Four of these carry a 15 t rail cart, 80 a year in all. Each runs on 24 kg/m rail with a 51 mm head, carries 37 kN, and must guide the cart by itself with about 10 mm of side float each way. The axle's centre is 150 above the rail head, and flanges may reach 30 below it. The axle seat is 80 in diameter, ground for a press fit, with a 22 x 14 x 100 key sunk 9 in the shaft; shoulders hold the hub over a width of 114. A driven wheel may see 1730 N·m. Rails are dusty and the cart stops often.

Guiding on both sides of the head takes two flanges. The tread is 300 in diameter and 70 wide, so the float is (70 - 51) / 2 = 9.5 each way. The flanges are 350, reaching 25 below the rail head, with flanks leaning 10 degrees and a 5 mm root radius.

I cast it in sand, because the hollows beside the 30 mm web and the groove between the flanges would otherwise be cut from solid. A ring core forms the groove; the hollows have 8 degrees of draft and 10 mm fillets. 42CrMo4 lets the tread be induction hardened to 350 HB.

The hub is 136 across, which leaves 21 mm at the keyway's corners. Six 9 mm holes in the web hold the casting down while it is machined. Tread, roots and bore are ground in one holding, so that they run true.

The part in OpenSCAD (millimetres):

```openscad
// Wheel.

$fn = 96;
wheel_fn = 192;  // the large turned faces
eps = 0.01;

lead_in = 1;
// the cart floats 9.5 each way on its rails
tread_d = 300;
flange_d = 350;
tread_width = 70;
wheel_width = 114;
flank_angle = 10;
flank_root_r = 5;
flank_tip_r = 4;
wheel_hub_d = 136;
wheel_rim_d = 250;
wheel_web_t = 30;
wheel_draft = 8;
wheel_fillet = 10;
// the wheel is screwed down by them while it is machined
web_hole = 9;
web_holes = 6;
web_pcd = 192;
wheel_seat_d = 80;
wheel_key = [22, 14, 100, 9];
key_room = 0.4;  // over a key, in the hub

function keyway_reach(d, key) = d / 2 - key[3] + key[1] + key_room;

function arc(centre, r, from, to, steps = 8) =
    [for (i = [0:steps]) centre + r * [cos(from + (to - from) * i / steps), sin(from + (to - from) * i / steps)]];

// Height of the flank's straight line at radius r.
function flank(r) = tread_width / 2 + (r - tread_d / 2) * tan(flank_angle);

module hub_keyway(d, key) {
    translate([0, -key[0] / 2, -wheel_width / 2 - eps])
        cube([keyway_reach(d, key), key[0], wheel_width + 2 * eps]);
}

// The cast hollow between hub and rim, on the wheel's +Z side; it is drawn on past the face.
module wheel_dish() {
    function lean(z) = (z - wheel_width / 2) * tan(wheel_draft);
    low = wheel_web_t / 2;
    high = wheel_width;
    offset(r = wheel_fillet, $fn = 48) offset(delta = -wheel_fillet)
        polygon([
            [wheel_hub_d / 2 - lean(high), high],
            [wheel_hub_d / 2 - lean(low), low],
            [wheel_rim_d / 2 + lean(low), low],
            [wheel_rim_d / 2 + lean(high), high]
        ]);
}

// The section of hub, tread and flanges, with X the radius.
module wheel_blank() {
    root = tread_d / 2 + flank_root_r;
    tip = flange_d / 2 - flank_tip_r;
    face = wheel_width / 2;
    half = concat(
        arc([root, flank(root) - flank_root_r / cos(flank_angle)], flank_root_r, 180, 90 + flank_angle),
        arc([tip, flank(tip) + flank_tip_r / cos(flank_angle)], flank_tip_r, flank_angle - 90, 0),
        [
            [flange_d / 2, face - lead_in],
            [flange_d / 2 - lead_in, face],
            [wheel_seat_d / 2 + lead_in, face],
            [wheel_seat_d / 2, face - lead_in]
        ]
    );
    polygon(concat(half, [for (i = [len(half) - 1:-1:0]) [half[i][0], -half[i][1]]]));
}

module wheel() {
    difference() {
        rotate_extrude($fn = wheel_fn)
            difference() {
                wheel_blank();
                wheel_dish();
                mirror([0, 1]) wheel_dish();
            }
        for (i = [0:web_holes - 1])
            rotate([0, 0, i * 360 / web_holes])
                translate([web_pcd / 2, 0, 0])
                    cylinder(d = web_hole, h = wheel_web_t + 2 * eps, center = true);
        hub_keyway(wheel_seat_d, wheel_key);
    }
}

wheel();
```
